- Closes a robot's hollow hub from below and joins it to the turning drum that carries it.
- Datum: the drum's top, z = 0, a ring from 155 to 172 mm. It has M4 threads at radius 82, at 20 and 32 degrees either side of +y and -y, and two 4 mm dowels at radius 82 on x, which go on into the hub.
- The hub's outline wraps a circle of radius 86 and two of radius 46, centred at y = ±72. Its hollow, open below and 25 mm high, wraps circles of radius 77 and 41.5 on the same centres. Six M4 threads in its underside lie 40.5 mm from those centres, at 35, 90 and 145 degrees from x, mirrored at -y.
- Two motors hang from the hub within radius 75. Drum and floor, already joined, are lifted over them.
- A still plate lies at z = -2.
- The hub may stand up to 8 mm above the drum.
- Peak torque 98 N m. 120 a year.

Once the hub is on, the drum's screws are out of reach. So this plate is screwed to the drum from above first, and then to the hub from below, outside the drum. The drum screws' heads, 7 mm across and 4 mm high, stand in the hub's hollow, at least 1.4 mm from its wall.

It is milled from 6061 aluminium plate to the hub's outline. A 154 mm hole passes over both motors with 2 mm to spare and leaves a ring that covers the drum's top.

The lobes sweep only 2 mm above a still plate, so the six hub screws are countersunk. Their heads go 2.5 mm deep. A thickness of 5 mm leaves as much again under them and keeps the hub low.

At 98 N m the eight drum screws carry 98 / 0.082 / 8 = 150 N each. The six hub screws, at least 100 mm from the axis, carry about 160 N each. Two dowel holes with 0.02 mm of play keep hub and drum in line.

CAD program (FreeCAD, mm):

```python
"""Hub floor. Here z = 0 is the still plate's face; the drum's top, the brief's datum, lies at z = 2."""

import math
import FreeCAD as App
import Part
from FreeCAD import Vector


def polar(r, angles, centre=(0, 0)):
    return [(centre[0] + r * math.cos(math.radians(a)), centre[1] + r * math.sin(math.radians(a))) for a in angles]


def circle_of(d, count, start=0, centre=(0, 0)):
    return polar(d / 2, [start + 360 * k / count for k in range(count)], centre)


SHOULDER = 72  # from the drum's axis to the centre of each lobe
CLEAR = {3: 3.4, 4: 4.5, 5: 5.5, 6: 6.6, 8: 9}
DOWEL_FIT = 0.02  # a dowel's hole is so much under size where it is pressed, over size where it slips
DRUM_PCD = 164
DRUM_TOP_SCREWS = polar(DRUM_PCD / 2, [a + b for a in (90, 270) for b in (-32, -20, 20, 32)])
DRUM_DOWELS = circle_of(DRUM_PCD, 2)
HUB_R = 86
HUB_LOBE = 46
HUB_FOOT = 2
HUB_SPLIT = 7
HUB_ROOM = 77
HUB_SCREWS = [p for k in (-1, 1) for p in polar(40.5, (k * 35, k * 90, k * 145), (0, k * SHOULDER))]
UP = Vector(0, 0, 1)
DOWN = Vector(0, 0, -1)


def spots(points, z):
    return [Vector(x, y, z) for x, y in points]


def drill(shape, places, d, depth, into=DOWN):
    return shape.cut([Part.makeCylinder(d / 2, depth, p, into) for p in places])


def countersink(shape, places, size, depth, into=DOWN):
    """For an ISO 10642 head, 2.24 x the thread."""
    shape = drill(shape, places, CLEAR[size], depth, into)
    return shape.cut([Part.makeCone(1.12 * size, size / 2, 0.62 * size, p, into) for p in places])


def pad(face, low, high):
    return face.translated(Vector(0, 0, low)).extrude(Vector(0, 0, high - low))


def headings(wheels):
    """A taut line runs anticlockwise round wheels (x, y, r; r < 0 bears on its back): its heading as it leaves each."""
    return [math.atan2(b[1] - a[1], b[0] - a[0]) - math.asin((b[2] - a[2]) / math.dist(a[:2], b[:2])) for a, b in zip(wheels, wheels[1:] + wheels[:1])]


def rim_point(wheel, heading, out=0):
    return Vector(wheel[0] + (wheel[2] + out) * math.sin(heading), wheel[1] - (wheel[2] + out) * math.cos(heading), 0)


def wrap_angle(wheel, arrive, leave):
    return (leave - arrive) % math.tau - (math.tau if wheel[2] < 0 else 0)


def taut_face(wheels, out=0):
    """What that line encloses, moved outward by out."""
    ways = headings(wheels)
    edges = []
    for k, wheel in enumerate(wheels):
        arrive, leave = ways[k - 1], ways[k]
        arc = [rim_point(wheel, arrive + t * wrap_angle(wheel, arrive, leave), out) for t in (0, 0.5, 1)]
        edges.append(Part.Arc(*arc).toShape())
        edges.append(Part.LineSegment(arc[2], rim_point(wheels[(k + 1) % len(wheels)], leave, out)).toShape())
    return Part.Face(Part.Wire(edges))


def hub_outline(middle, lobe):
    return taut_face([(0, 0, middle), (0, SHOULDER, lobe), (0, 0, middle), (0, -SHOULDER, lobe)])


t = HUB_SPLIT - HUB_FOOT
part = pad(hub_outline(HUB_R, HUB_LOBE), HUB_FOOT, HUB_SPLIT)
part = drill(part, spots([(0, 0)], HUB_SPLIT), 2 * HUB_ROOM, t)  # it passes over both motors
part = countersink(part, spots(HUB_SCREWS, HUB_FOOT), 4, t, UP)
part = drill(part, spots(DRUM_TOP_SCREWS, HUB_SPLIT), CLEAR[4], t)
part = drill(part, spots(DRUM_DOWELS, HUB_SPLIT), 4 + DOWEL_FIT, t)

result = part
Part.show(result)
```
